In a label applicator, a small air cylinder with two rods carries a vacuum pad forward by 75 mm. This part joins the pad to the rods' end plate and runs back under the cylinder.

Distances run back from the end plate's front face; sideways is from the cylinder's centreline.
- End plate: two M5 threads from below, at 6.5 mm, 21 mm to each side.
- Cylinder body: 64 mm wide, underside 1 mm above the end plate's lower face. With the pad out, it covers 100 to 245 mm.
- Pad: two M5 threads in its top at 195 and 233 mm, 10 mm to the left as seen from the front. It must adjust a few millimetres sideways.
- A plastic slide plate, 48 x 24 x 4 mm with 4 mm corners, centred at 214 mm and held by two M3 screws 32 mm apart. Its top must run 0.2 mm below the cylinder.
- Loads: the pad's weight, 5 N; when out, 100 N upward at the pad.
- 150 a year, for a fast-moving slide.

The arm is long and must be light, yet 100 N pushes up near its free end. Making it stiff enough alone would be heavy. At 60 x 8 mm in 6061 it would bend 1.6 mm, so the slide plate takes the force instead: the arm gives 0.2 mm at about 13 N, and the plate then bears on the cylinder. The 8 mm section needs only to hold the pad level, and the pad's 5 N bends it 0.08 mm.

It is milled from both sides. From above come a pocket 3.2 mm deep, which leaves the 4 mm plate standing 0.8 mm proud, and two crosswise slots that let the pad move 4 mm either way. The slots are stepped 4 mm deep so that the screw heads sink into the arm and pass under the cylinder. From below, two countersinks take the end plate's screws flush.

The arm is 245 mm long, which carries it past the rear pad screw.

The part in CadQuery (millimetres):

```python
"""Pad arm."""

import cadquery as cq

WEB_X = -190
SHUTTLE_X = -180
SHUTTLE_Y = -250
SHUTTLE_OUT = 50
SHUTTLE_GAP = 13
END_PLATE_T = 12
END_SCREW_X = (-21, 21)
END_SCREW_Y = 6.5
ARM_W, ARM_L, ARM_T = 60, 245, 8
THRUST_SIZE, THRUST_PROUD, THRUST_SCREW_X = (48, 24, 4), 0.8, (-16, 16)
PAD_Y = -111
PAD_ROWS = (-19, 19)
CLEARANCE = {3: 3.4, 4: 4.5, 5: 5.5, 6: 6.6, 8: 9, 10: 11}
SINK_RATIO = 2.24  # ISO 10642
END_PLATE_Y = SHUTTLE_Y - SHUTTLE_GAP - SHUTTLE_OUT - END_PLATE_T

pad_screws = [(WEB_X - SHUTTLE_X, PAD_Y + row - END_PLATE_Y) for row in PAD_ROWS]
(length, width, thickness), seat = THRUST_SIZE, PAD_Y - END_PLATE_Y
thrust_seat = cq.Sketch().rect(length + 0.3, width + 0.3).vertices().fillet(4)

result = (
    cq.Workplane("XY")
    .box(ARM_W, ARM_L, ARM_T, centered=(True, False, False))
    .translate((0, 0, -ARM_T))
    .edges("|Z")
    .fillet(1)
    .faces("<Z")
    .workplane(origin=(0, END_SCREW_Y, -ARM_T))
    .pushPoints([(x, 0) for x in END_SCREW_X])
    .cskHole(CLEARANCE[5], SINK_RATIO * 5, 90)
    .faces(">Z")
    .workplane(origin=(0, 0, 0))
    .pushPoints(pad_screws)
    .slot2D(8 + CLEARANCE[5], CLEARANCE[5])  # lets the pad move sideways
    .cutBlind(-ARM_T)
    .pushPoints(pad_screws)
    .slot2D(8 + 11, 11)
    .cutBlind(-ARM_T / 2)
    .pushPoints([(0, seat)])
    .placeSketch(thrust_seat)
    .cutBlind(THRUST_PROUD - thickness)
    .pushPoints([(x, seat) for x in THRUST_SCREW_X])
    .hole(3, ARM_T)
)
```
